Please close the load end of a steel switch box that hangs under an overhead busway. Positions are sideways from the centreline (minus is left, seen from the other end) and down from the box top, in mm.

- The box is 384 wide. Its end flanges, 16 deep at top and sides, have pilot holes for 4.8 tapping screws at ±154/9, ±184/40 and ±184/141.
- The door shuts against the lower edge, at 178.5.
- A hanger outside takes two M6 screws at ±35/25. Its hooks, 13 outside this wall, pull up with 200 N: half the 235 N weight, plus 83 N while the contacts are driven home.
- The door hinge takes M5 screws, driven from outside, at 0 and ±125, all at 150.
- The door's earth lead needs an M5 stud inside, at -160/161.
- Live lugs stand 13 inside the flanges' outer face and need 12.7 of air.

Indoors, dry; 1,500 a year.

Flanges, hanger and hinge all lie flat against this wall, so it stays a flat plate: laser-cut from 2.5 mm S355, edges brushed, then powder coated, with bare metal left at the earth stud and, on the inner face, in a 16 mm border along the top and sides. Without bends or ribs, the sheet itself takes none of the 13 mm of air in front of the lugs.

The plate is 381 x 177.5 mm. It stops 1.5 mm short of the box's sides and 1 mm below its top, so no edge stands proud, and it ends level with the door's seat.

The sheet passes the hanger's pull to six screws: 200 / 6 = 33 N each, across the screw. As the hooks stand 13 mm outside, the pull also bends the sheet, with 200 x (13 + 1.25) = 2,850 N mm. If only the 70 mm between the hanger's screws took that, the stress would be 2,850 / (70 x 2.5² / 6) = 39 MPa, against a yield point of 355. If only the two wall screws at 40 down held the wall against tipping about its top edge, each would be pulled with 2,850 / 39 / 2 = 37 N, which is little for a 4.8 screw. Their holes are 5.5 mm, the hanger's 6.6 mm.

The hinge screws come from outside, so three 6.4 mm holes take self-clinching M5 nuts on the inner face, and no spanner is needed there. The earth stud clinches into a 5 mm hole in the same way.

The box is painted too, and paint between wall and flanges could leave the door's earth lead on a plate that is not earthed. So the 16 mm border on this wall's inner face is masked before coating; it covers all that lies on the flanges, 14.5 mm at the sides and 15 mm at the top. The box's designer is asked to mask the whole outer face of the flanges, 16 mm deep, so that the screws clamp bare steel to bare steel. Bare circles round the holes would not do, as the paint about them would hold the sheets over 0.1 mm apart.

CAD program (build123d, mm):

```python
"""Load end wall.

x runs sideways from the centreline and z upward, with the box top at z = 205.
The wall's outer face is at y = 430; the inside of the box lies toward y = 0.
Masked before coating, on the inner face: round the earth stud, and 16 wide along the top and sides.
"""

from build123d import *

SKIN = 1.5
WALL = 2.5
CLINCH5 = 6.4
CLEAR5 = 5.5
CLEAR6 = 6.6
HALF = 192
LENGTH = 430
TOP = 205
DOOR_Z = 25
RIM = DOOR_Z + SKIN
WALL_SCREWS = [(s * x, z) for s in (-1, 1) for x, z in ((154, 196), (184, 165), (184, 64))]
HINGE_XS = (-125, 0, 125)
HINGE_SCREW_Z = 55
WALL_BOND = (-160, 44)
HANGER_XS = (-35, 35)
REAR_HANGER_Z = 180


def front(y):
    return Plane.XZ.offset(-y)


def pads(plane, high, size, *points, taper=0, mode=Mode.ADD):
    """Extrudes a circle (diameter) or a rounded rectangle (wide, long, radius) at each point."""
    with BuildSketch(plane) as faces, Locations(*points):
        RectangleRounded(*size) if isinstance(size, tuple) else Circle(size / 2)
    extrude(faces.sketch, high, taper=taper, mode=mode)


def holes(plane, size, *points, reach=6):
    """Cuts through the sheet that lies within reach of the plane."""
    pads(plane.offset(-reach), 2 * reach, size, *points, mode=Mode.SUBTRACT)


def end_wall(plane):
    pads(plane, WALL, (2 * HALF - 3, TOP - 1 - RIM, 1), (0, (TOP - 1 + RIM) / 2))
    holes(plane, CLEAR5, *WALL_SCREWS)


with BuildPart() as wall:
    end_wall(front(LENGTH))
    holes(front(LENGTH), CLEAR6, *[(x, REAR_HANGER_Z) for x in HANGER_XS])
    holes(front(LENGTH), 5, WALL_BOND)
    holes(front(LENGTH), CLINCH5, *[(x, HINGE_SCREW_Z) for x in HINGE_XS])

result = wall.part
```
